We need an end plug for the lower end of a telescoping column tube, 20,000 a year. Take that end as the datum.

The tube is aluminium, 22 mm outside with a 0.8 mm wall, and has a 4 mm hole through both walls 10 mm up. A stop sleeve, 22.1 mm bore and 23.1 mm outside, is glued round the tube flush with its end and covers the holes. Tube and sleeve slide in a 23.4 mm bore.

The plug must back the sleeve if its glue fails. When the stand is lifted by its upper sections, the sleeve then pushes down on the plug with about 10 N.

With the column closed, a rivet crosses 3 mm below the datum and the next tube's end comes down to 17 mm above it. The plug is fitted once, by hand, from below.

Fitting by hand into two existing holes suggests a snap, so I mould the plug in acetal, which bends well. A 20.2 mm shank enters the 20.4 mm bore. Two slots free an arm on each side, 12.5 mm long and 1.8 mm thick, and each arm carries a 3.5 mm peg.

The pegs reach 10.9 mm from the axis, just under the tube's surface, so they clear the sleeve. Going in, each arm bends 0.7 mm, a strain of 3 × 1.8 × 0.7 / (2 × 8.5²) = 2.6 %, acceptable for one fitting. The pegs slope on their upper side to lead in. Their lower side is full height, and that side takes the 10 N.

The flange is 23.1 mm across, level with the sleeve, and 2 mm thick, which leaves 1 mm over the rivet. The shank stops at 14 mm, 3 mm short of the next tube. The plug is bored through with 0.5° of draft to keep its wall even. A small flat on the flange sinks the gate mark.

The part in CadQuery (millimetres):

```python
"""Large plug."""

import math

import cadquery as cq

TUBES, TUBE_WALL = (25, 22, 19, 16), 0.8
SLEEVE_T = 0.5
SLEEVE_GAP = 0.05
PLUG_L, PLUG_END, PLUG_PLAY, PEG_D, PEG_Z, BARB = 14, 2, 0.2, 4, 10, 0.8


def make_plug(tube):
    """Snaps into a tube; its flange backs the stop sleeve."""
    shank, flange = (tube - PLUG_PLAY) / 2 - TUBE_WALL, tube / 2 + SLEEVE_GAP + SLEEVE_T
    slope = math.tan(math.radians(0.5))

    barbs = (
        cq.Workplane("XZ")
        .polyline([(0, PEG_Z - 2), (shank + BARB, PEG_Z - 2), (shank + BARB, PEG_Z), (shank, PEG_Z + 2), (0, PEG_Z + 2)])
        .close()
        .revolve(360, (0, 0, 0), (0, 1, 0))
    )
    pegs = cq.Workplane("YZ", origin=(0, 0, PEG_Z)).circle(PEG_D / 2 - 0.25).extrude(tube / 2 + 1, both=True)

    plug = (
        cq.Workplane("XY")
        .circle(shank)
        .extrude(PLUG_L)
        .union(cq.Workplane("XY").circle(flange).extrude(-PLUG_END))
        .union(barbs.intersect(pegs))
    )
    plug = plug.faces("<Z or >Z").edges().chamfer(0.4)

    bore = shank - 1.8
    plug = plug.cut(
        cq.Workplane("XZ")
        .polyline([(0, -PLUG_END), (bore - (PLUG_L + PLUG_END) * slope, -PLUG_END), (bore, PLUG_L), (0, PLUG_L)])
        .close()
        .revolve(360, (0, 0, 0), (0, 1, 0))
    )

    top = 1.3 / 2
    floor = top - (PLUG_L - 1.5) * slope
    for y in (-3.2, 3.2):  # slots free the two snap arms
        plug = plug.cut(
            cq.Workplane("YZ")
            .polyline([(y - floor, 1.5), (y + floor, 1.5), (y + top, PLUG_L), (y - top, PLUG_L)])
            .close()
            .extrude(tube / 2 + 1, both=True)
        )

    # a flat sinks the gate
    return plug.cut(
        cq.Workplane("XY", origin=(0, shank + 0.8, -PLUG_END)).box(tube, 2, PLUG_END, centered=(True, False, False))
    )


result = make_plug(TUBES[1])
```
